Front of a bedside drawer, to look like two shallow drawers in lacquered walnut. Heights count from the frame it runs over, widths from the middle.

- The opening is 513 wide and 136 high; gaps 1 to 3 mm. The inner face stops on an upper rail, 18 mm behind the face of the rail below the drawer. The front must finish flush with that lower rail.
- Drawer sides have outer faces 509 apart. Each has four rounded dovetail tails, 9 long and 13.8 wide at the tip, reaching 11.4 in from the outer face, at heights 29, 52.5, 76 and 99.5.
- A 6 mm bottom, 495 wide, enters 5 mm, underside at 12.
- A channel 40 wide, height 1 to 12, enters 12 mm.
- Four knobs with M4 screws: 191 to either side, heights 34.25 and 100.75. One may be pulled with 70 N.

Damp summers swell the height up to 1.5 mm. 2,000 a year.

A solid walnut board can take joints in its ends and a groove in its face without showing a core. It is 509 x 133 x 18 mm: 2 mm free at each end, 1 mm below and 2 mm above, so 1.5 mm of swelling doesn't jam it.

The dovetail sockets are 9 mm deep and don't show from the front. They are 14 mm wide at the bottom and narrower at the mouth, so a pull on a knob can't draw the corner apart. The bottom's groove is 6.5 mm wide and 5.5 mm deep, and stops short of the ends. The channel's notch is 12 mm deep and leaves 6 mm of face.

All this and the 4.5 mm knob holes are routed from the inside in one clamping. The board is then turned over for a vee, 1 mm deep and 2 mm wide, at mid-height. It makes two bands of 66.5 mm.

The part in CadQuery (millimetres):

```python
"""Drawer front."""

import cadquery as cq

WIDTH = 559
HEIGHT = 603
FIT = 0.2  # play in glued joints
OVERHANG = 5
LAMINATE_T = 1
CORE_T = 22
TOP_Z = HEIGHT - LAMINATE_T - CORE_T
SIDE_T = 18
OPENING = WIDTH - 2 * OVERHANG - 2 * SIDE_T
RELIEF_D = 6
FRONT_T = 18
RUNNER_Z = 444  # the top of the drawer frame
GAP = 2  # at the ends of the front
LIFT = 1  # of front and channel over the frame
HEAD_ROOM = 2  # over the front, which swells up to 1.5
DRAWER_W = OPENING - 2 * GAP
FRONT_H = TOP_Z - HEAD_ROOM - RUNNER_Z - LIFT
FALSE_GROOVE_Y, FALSE_GROOVE_DEEP = LIFT + FRONT_H / 2, 1
KNOB_X = 191
KNOB_SPOTS = [(x, FALSE_GROOVE_Y + y) for y in (FRONT_H / 4, -FRONT_H / 4) for x in (-KNOB_X, KNOB_X)]
WALL_T = 12
INSIDE_W = DRAWER_W - 2 * WALL_T
BOTTOM_T = 6
BOTTOM_Y = 12
GROOVE_W, GROOVE_DEEP = BOTTOM_T + 0.5, 5.5  # takes plywood at its thickest
GROOVE_Y, GROOVE_RUN = BOTTOM_Y + GROOVE_W / 2, INSIDE_W + 2 * GROOVE_DEEP
TAIL_D, TAIL_ANGLE, TAIL_L = 14, 14, 9  # half-blind machine dovetails
TAIL_FIRST, TAIL_PITCH, TAILS, TAIL_IN = 29, 23.5, 4, 4.5  # TAIL_IN: from the outer face to the centre of the round
TAIL_YS = [TAIL_FIRST + k * TAIL_PITCH for k in range(TAILS)]
NOTCH_DEEP = 12  # in the drawer front, for the channel's end
CHANNEL_W = 40
KNOB_HOLE_D = 4.5


def drawer_end(lift, height, thickness, notch_deep):
    """Drawer front or back, inner face on z = 0, with dovetail sockets, a stopped groove for the bottom and a notch for the channel."""
    board = cq.Workplane("XY", origin=(0, lift, -thickness)).box(
        DRAWER_W, height, thickness, centered=(True, False, False)
    )
    sockets = (
        cq.Workplane("XY", origin=(0, 0, -TAIL_L))
        .pushPoints([(x, y) for x in (-DRAWER_W / 2, DRAWER_W / 2) for y in TAIL_YS])
        .slot2D(2 * TAIL_IN + TAIL_D, TAIL_D)
        .extrude(TAIL_L, taper=TAIL_ANGLE)
    )
    groove = (
        cq.Workplane("XY")
        .center(0, GROOVE_Y)
        .slot2D(GROOVE_RUN + GROOVE_W, GROOVE_W)
        .extrude(-GROOVE_DEEP)
    )
    notch = (
        cq.Workplane("XY")
        .rect(CHANNEL_W + FIT, 2 * (BOTTOM_Y + GROOVE_W))
        .extrude(-notch_deep)
        .edges("|Z")
        .fillet(RELIEF_D / 2)
    )
    return board.cut(sockets).cut(groove).cut(notch)


# the vee that makes one front look like two
vee = (
    cq.Workplane("YZ")
    .center(FALSE_GROOVE_Y, -FRONT_T)
    .polygon(4, 2 * FALSE_GROOVE_DEEP)
    .extrude(DRAWER_W / 2, both=True)
)
knob_holes = cq.Workplane("XY").pushPoints(KNOB_SPOTS).circle(KNOB_HOLE_D / 2).extrude(-FRONT_T)

front = drawer_end(LIFT, FRONT_H, FRONT_T, NOTCH_DEEP).cut(vee).cut(knob_holes)

result = front
```
